An upright post carries the near torch of a welding carriage and must swivel by hand, then lock. The post is 20 mm across and sits in an insulating sleeve, 25 mm outside and 17.5 mm long, slit lengthwise, with a 27 mm flange that rests on top of this piece. With the post's axis as datum, the deck ends 3.5 mm in front of it, and two M5 threads lie 23 mm behind it, at 8 mm to the left and 19 mm to the right. Live metal can come down to 21 mm above the deck and must not touch. The torch cable may tug with 50 N at 100 mm from the axis. 300 a year are wanted.

The tug asks for 50 × 0.1 = 5 N m of grip, and the setting must free with one screw. A split ring does both. It is milled from 6061-T6, with the ring and its foot in one piece.

The ring is bored to 25 mm for the sleeve and is 33 mm outside, so its 4 mm wall can flex. A 2 mm slit opens it to the right. An M6 screw crosses the slit 22 mm from the axis and is tapped into the solid foot. At 5 kN it gives at least 0.15 × 5,000 × 0.020 = 15 N m on the post.

The deck stops just in front of the axis, so the ring overhangs it and the foot reaches 30 mm back to both M5 screws, whose heads are sunk. The clamp is 18 mm high, which leaves 3 mm of air under the live metal.

CAD program (build123d, mm):

```python
"""Post clamp."""

import math
from build123d import *

PITCH = {3: 0.5, 4: 0.7, 5: 0.8, 6: 1, 8: 1.25, 10: 1.5}
CLEAR = {3: 3.4, 4: 4.5, 5: 5.5, 6: 6.6, 10: 10.5}
SINK = {3: 6.2, 4: 7.5, 5: 9.5}
LEAD_IN = 0.5
CLAMP_D, CLAMP_H, CLAMP_EAR, CLAMP_BASE, CLAMP_SCREWS, PINCH_X = 33, 18, (29, 11), 30, [(-8, 23), (19, 23)], 22
POST_SLEEVE = (25, 27, 3)
SLIT = 2
HIGH = (Align.CENTER, Align.CENTER, Align.MAX)
UP = (0, 0, 1)
FRONT = (0, -1, 0)
CUT = Mode.SUBTRACT


def at(point, z=UP, x=None):
    """A place whose z axis points the given way."""
    return Location(Plane(point, x_dir=x, z_dir=z))


def area(x, y, radius=0, mode=Mode.ADD):
    with Locations((sum(x) / 2, sum(y) / 2)):
        if radius:
            RectangleRounded(abs(x[1] - x[0]), abs(y[1] - y[0]), radius, mode=mode)
        else:
            Rectangle(abs(x[1] - x[0]), abs(y[1] - y[0]), mode=mode)


def rod(d, start, end, mode=Mode.ADD):
    with Locations((0, 0, (start + end) / 2)):
        Cylinder(d / 2, abs(end - start), mode=mode)


def bore(d, depth):
    rod(d, 0, -depth, CUT)


def lead_in(d, size=LEAD_IN):
    Cone(d / 2, d / 2 + size, size, align=HIGH, mode=CUT)


def tapped(m, depth):
    """A blind thread, with its tap drill going on below it."""
    bore(m, depth)
    bore(m - PITCH[m], depth + 2 * PITCH[m])


def counterbored(m, depth, sink):
    bore(CLEAR[m], depth)
    bore(SINK[m], sink)


def nearest(vertices, *points):
    return [vertices.sort_by_distance(point)[0] for point in points]


ear, half = CLAMP_EAR[0], CLAMP_D / 2
with BuildPart() as clamp:
    with BuildSketch() as outline:
        Circle(half)
        area((0, ear), (-CLAMP_EAR[1], 0))
        area((-half, ear), (0, CLAMP_BASE))
        fillet(nearest(outline.vertices(), (math.sqrt(half**2 - CLAMP_EAR[1] ** 2), -CLAMP_EAR[1])), 7)
        fillet(outline.vertices().group_by(Axis.Y)[-1], 4)
        area((0, ear), (-SLIT / 2, SLIT / 2), mode=CUT)
    extrude(amount=CLAMP_H)
    with Locations((0, 0, CLAMP_H)):
        bore(POST_SLEEVE[0], CLAMP_H)
        lead_in(POST_SLEEVE[0])
        with Locations(*CLAMP_SCREWS):
            counterbored(5, CLAMP_H, 5.5)
    with Locations(at((PINCH_X, -CLAMP_EAR[1], CLAMP_H / 2), FRONT)):
        bore(CLEAR[6], CLAMP_EAR[1])
        tapped(6, CLAMP_EAR[1] + 14.5)

result = clamp.part
```
